A compression spring, 12 mm outside and 10 mm inside, presses a sliding collar down along a 3 mm needle with up to 25 N. Between spring and collar we need a piece that centres the spring and keeps an O-ring in its 5.6 mm recess in the collar's flat top. A guide screw, 3.95 mm thick, stands up from the collar 9 mm from the needle's axis. At full stroke the spring is 12.5 mm long, and an 8 mm shank hangs 8 mm down into it from above. Sample and solvent may wet everything, at up to 80 °C. Build quantity: 60 a year.

I make it a small top hat, turned and drilled from 303 stainless, which neither sample nor solvent attacks. The spring alone holds it down, so it needs no fixing, and the O-ring can be changed by lifting it off.

The brim is 13.5 mm across and 1 mm thick. It carries the whole 12 mm spring and still clears the guide screw, whose near side is 7.0 mm from the axis against the brim's 6.75.

The crown is 9.6 mm in diameter, 0.4 mm under the spring's bore, and 3 mm high. It can't be much taller: at full stroke the hanging shank leaves 4.5 mm, so 1.5 mm remains.

The bore is 3.2 mm. It passes the needle freely, leaving the sealing to the O-ring, yet covers nearly all of the recess, so the ring can't climb out.

The part in FreeCAD (millimetres):

```python
"""Spring seat. Centres the spring, and keeps the O-ring in."""

import FreeCAD as App
import Part
from FreeCAD import Vector

COLLAR_TOP = 23
NEEDLE_D = 3
SPRING_WIRE = 1
SPRING_D = 12
SPRING_FOOT = COLLAR_TOP + 1

edge = 0.2
bore_r = (NEEDLE_D + 0.2) / 2
flange_r = (SPRING_D + 1.5) / 2
spigot_r = (SPRING_D - 2 * SPRING_WIRE - 0.4) / 2
top = SPRING_FOOT + 3

# Half section as (r, z), with the outer corners chamfered
outline = [
    (bore_r, COLLAR_TOP),
    (flange_r - edge, COLLAR_TOP),
    (flange_r, COLLAR_TOP + edge),
    (flange_r, SPRING_FOOT - edge),
    (flange_r - edge, SPRING_FOOT),
    (spigot_r, SPRING_FOOT),
    (spigot_r, top - edge),
    (spigot_r - edge, top),
    (bore_r, top),
]
points = [Vector(r, 0, z) for r, z in outline]
section = Part.Face(Part.makePolygon(points + points[:1]))
seat = section.revolve(Vector(0, 0, 0), Vector(0, 0, 1), 360)

result = seat
Part.show(result)
```
